- Screw cap for a 5 L laboratory bottle, 3,000 a year. Closed, it must hold water with the bottle on its side.
- All heights from the glass rim.
- Neck: GL 45 to DIN 168, thread 45 x 4 mm from 6 to 18.5 below the rim. A glass bead begins 23 below.
- Bore: 30 mm, with a 0.8 mm chamfer at the rim.
- A plastic pouring ring sits round the mouth. It is about 41.4 mm across and stands 1.5 above the rim; the cap must clear it.
- A carrying handle passes overhead: stay within 10 above the rim.
- Closed by a gloved, wet hand with about 2 N m.
- Steamed at 121 °C, loosened by a turn. Touches the sample.

The pouring ring stands 1.5 mm above the glass rim, so a flat liner would meet the ring before the glass. I seal in the bore instead.

A cone lip, 6 mm long at 15°, hangs from the ceiling and wedges into the mouth. It is squeezed by 0.18 mm. That takes 0.18 / tan 15° = 0.67 mm of travel, or 60° at 4 mm pitch, so the hand feels it close. The lip is part of the cap, with no liner to lose in the washer.

PP stands the steam and is soft enough to seal on glass. The cap is injection moulded, with an unscrewing core for the thread.

The ceiling stops 3 mm above the rim, 1.5 mm clear of the ring, and is 2 mm thick. The cap thus rises 5 mm above the rim. The skirt reaches 20.6 mm below it and stays off the bead. The cap is 54 mm across, with 36 flutes for a wet glove above a plain band.

The model, in FreeCAD:

```python
"""Cap, upright; z = 0 is the open end of its skirt, and the glass rim lies at z = 20.6."""

import math
import FreeCAD as App
import Part
from FreeCAD import Vector

BOTTLE_H = 330
THREAD_D = 45
BORE_R = 15
THREAD_FROM = 311.5
MOUTH_CHAMFER = 0.8
CAP_R, CAP_H, CAP_DEEP, CAP_BAND, FLUTES = 27, 25.6, 23.6, 6.5, 36  # a ceiling of 2
RIM_GAP, LIP_LONG, LIP_ANGLE, LIP_TIP, LIP_SQUEEZE = 3, 6, 15, 0.5, 0.18  # the cone lip that the thread wedges into the mouth
FLOOR = 4


def outline(corners):
    """A face in the XZ plane from (x, z) or (x, z, radius) corners."""
    points = [Vector(corner[0], 0, corner[1]) for corner in corners]
    bends = []  # the points along each corner: one if sharp, three if round
    for i, corner in enumerate(corners):
        point = points[i]
        if len(corner) == 2:
            bends.append([point])
            continue
        radius = corner[2]
        before = (points[i - 1] - point).normalize()
        after = (points[(i + 1) % len(points)] - point).normalize()
        half = before.getAngle(after) / 2
        start = point + before * (radius / math.tan(half))
        middle = point + (before + after).normalize() * (radius / math.sin(half) - radius)
        end = point + after * (radius / math.tan(half))
        bends.append([start, middle, end])
    edges = []
    for i, bend in enumerate(bends):
        edges.append(Part.makeLine(bends[i - 1][-1], bend[0]))
        if len(bend) == 3:
            edges.append(Part.Arc(*bend).toShape())
    return Part.Face(Part.Wire(edges))


RIM_Z = FLOOR + BOTTLE_H
CAP_Z = RIM_Z + RIM_GAP - CAP_DEEP
CAP_MOUTH = FLOOR + THREAD_FROM - CAP_Z

bore = THREAD_D / 2  # GL 45 thread
root = BORE_R + LIP_SQUEEZE + (RIM_GAP + MOUTH_CHAMFER) * math.tan(math.radians(LIP_ANGLE))
tip, tip_z = root - LIP_LONG * math.tan(math.radians(LIP_ANGLE)), CAP_DEEP - LIP_LONG
profile = outline([(bore + 1.2, 0), (CAP_R, 0), (CAP_R - 0.2, CAP_BAND, 0.4), (CAP_R - 0.9, CAP_BAND), (CAP_R - 1.3, CAP_H, 2),
                   (0, CAP_H), (0, CAP_DEEP), (tip - LIP_TIP - 0.1, CAP_DEEP, 0.4), (tip - LIP_TIP, tip_z), (tip, tip_z), (root, CAP_DEEP, 0.4),
                   (bore, CAP_DEEP, 0.5), (bore, CAP_MOUTH)])
cap = profile.revolve(Vector(0, 0, 0), Vector(0, 0, 1), 360)

flute = Part.makeCone(1.3, 1.7, CAP_H - CAP_BAND, Vector(CAP_R - 0.5, 0, CAP_BAND + 0.3))
cap = cap.cut([flute.rotated(Vector(0, 0, 0), Vector(0, 0, 1), i * 360 / FLUTES) for i in range(FLUTES)])

result = cap
Part.show(result)
```
